A screw stem throttles one of the two airs in a spray gun. Heights are from the gun's top face, with the valve half open.
- Seat in the gun: the edge of a 4.2 mm bore at -15.9 mm. The stem moves 1.5 mm down to shut and 1.5 mm up to open.
- Valve body: M6x0.75 thread from -4.2 to 5.7 mm, then a 5.3 mm bore; O-ring 5x1 between -6.9 and -5.6; lower end at -8.
- A DIN 6799 clip, size 3.2 and 0.6 mm thick, must meet that lower end at full opening.
- The stem enters from above, through the O-ring, which must not be cut.
- Knob: foot at 12.8 mm, 4 mm hole 5.5 deep, 1.5 mm cross pin 2.2 mm above the foot.
- Lock nut: M6x0.75, 3 mm thick, on the stem between valve body and knob; run down on the valve body, it holds any setting.
- Air at 7 bar pushes up with 14 N.
- Each gun has two, so 4,000 a year.

The stem is one piece of 303 stainless, turned from bar and 34 mm long, with thread, shank and cone true to each other.

It closes with a 60° cone that runs from 5 to 2 mm across. The cone meets the 4.2 mm edge after 1.5 mm of travel, and its taper throttles the air gradually as it nears that edge.

The shank is 5 mm for the O-ring. The clip's groove is 3.2 mm across and 0.7 mm wide and starts at -10.1 mm, so the clip's top stands 1.5 mm below the valve body.

On assembly this groove has to pass through the O-ring. A square upper flank could cut it, so the shank starts at 4.4 mm there and widens to 5 mm at 20° a side.

The M6 thread runs up to the knob's foot. Above it a 3.96 mm peg, 5 mm long, enters the knob, with a 1.5 mm cross hole for the pin.

The model, in build123d:

```python
"""Valve stem."""

from math import radians, tan
from build123d import *

def cone(big, small, included):
    """The length of a cone between two diameters."""
    return (big - small) / 2 / tan(radians(included / 2))


FINE = 1  # the pitch of the valve body's outer thread
VALVE_THREAD = 10
STEM_THREAD = 6
POINT = 118
EDGE = 0.3
LEAD_IN = 0.5
VALVE_LIFT = 1.5  # each way from half open; fully open, the gun is 67 high
VALVE_WELL_DEPTH = 14.5
VALVE_SEAT_D = 4.2
VALVE_WELL_D = VALVE_THREAD - FINE
VALVE_SEAT = VALVE_WELL_DEPTH + cone(VALVE_WELL_D, VALVE_SEAT_D, POINT)
VALVE_SPIGOT = 8
SHANK_D, SHANK_TOP, VALVE_TIP_D, VALVE_CONE = 5, -1, 2, 60
ECLIP_GROOVE_D = 3.2
ECLIP_T = 0.6
ECLIP_AT = -VALVE_SPIGOT - VALVE_LIFT - ECLIP_T
ECLIP_GROOVE = (ECLIP_GROOVE_D, ECLIP_AT, 0.7)
GLAND_LEAD_D, GLAND_LEAD_CONE, GLAND_LEAD_AT = 4.4, 40, ECLIP_AT + ECLIP_GROOVE[2]  # leads the packing out of the clip's groove as the stem goes in
GLAND_LEAD = [(GLAND_LEAD_D, GLAND_LEAD_AT), (SHANK_D, GLAND_LEAD_AT + cone(SHANK_D, GLAND_LEAD_D, GLAND_LEAD_CONE))]
THUMB_AT = 12.8
PEG_D = 4
PEG_PLAY = 0.04
PEG_LENGTH = 5
PIN_D = 1.5
PIN_AT = 2.2
STEM_OUTSIDE = [
    (VALVE_TIP_D, VALVE_LIFT - VALVE_SEAT - cone(VALVE_SEAT_D, VALVE_TIP_D, VALVE_CONE)),
    (SHANK_D, VALVE_LIFT - VALVE_SEAT + cone(SHANK_D, VALVE_SEAT_D, VALVE_CONE)), (SHANK_D, SHANK_TOP - LEAD_IN), (STEM_THREAD, SHANK_TOP),
    (STEM_THREAD, THUMB_AT, "C", LEAD_IN), (PEG_D - PEG_PLAY, THUMB_AT), (PEG_D - PEG_PLAY, THUMB_AT + PEG_LENGTH, "C", EDGE)]


def section(outline, plane=Plane.XZ, from_d=0):
    """The half section between an outline and its axis, or another diameter."""
    with BuildSketch(plane) as half:
        Polygon((from_d / 2, outline[0][1]), *[(d / 2, at) for d, at, *_ in outline], (from_d / 2, outline[-1][1]), align=None)
        for d, at, *corner in outline:
            if corner:
                kind, size = corner
                (fillet if kind == "R" else chamfer)(half.vertices().sort_by_distance((d / 2, at))[0], size)
    return half.sketch


def groove_section(groove, from_d=0, plane=Plane.XZ):
    """The half section of a groove that is cut from another diameter."""
    d, start, width = groove
    with BuildSketch(plane) as half:
        with Locations(((d + from_d) / 4, start + width / 2)):
            Rectangle(abs(d - from_d) / 2, width)
    return half.sketch


def entry(at, along):
    """The face that a drill enters on its way along a direction."""
    return Plane(at, z_dir=-Vector(along))


with BuildPart() as stem:
    revolve(section(STEM_OUTSIDE))
    revolve(groove_section(ECLIP_GROOVE, STEM_THREAD), mode=Mode.SUBTRACT)
    revolve(section(GLAND_LEAD, from_d=STEM_THREAD), mode=Mode.SUBTRACT)
    with Locations(entry((0, 0, THUMB_AT + PIN_AT), (-1, 0, 0))):
        Hole(PIN_D / 2)

result = stem.part
```
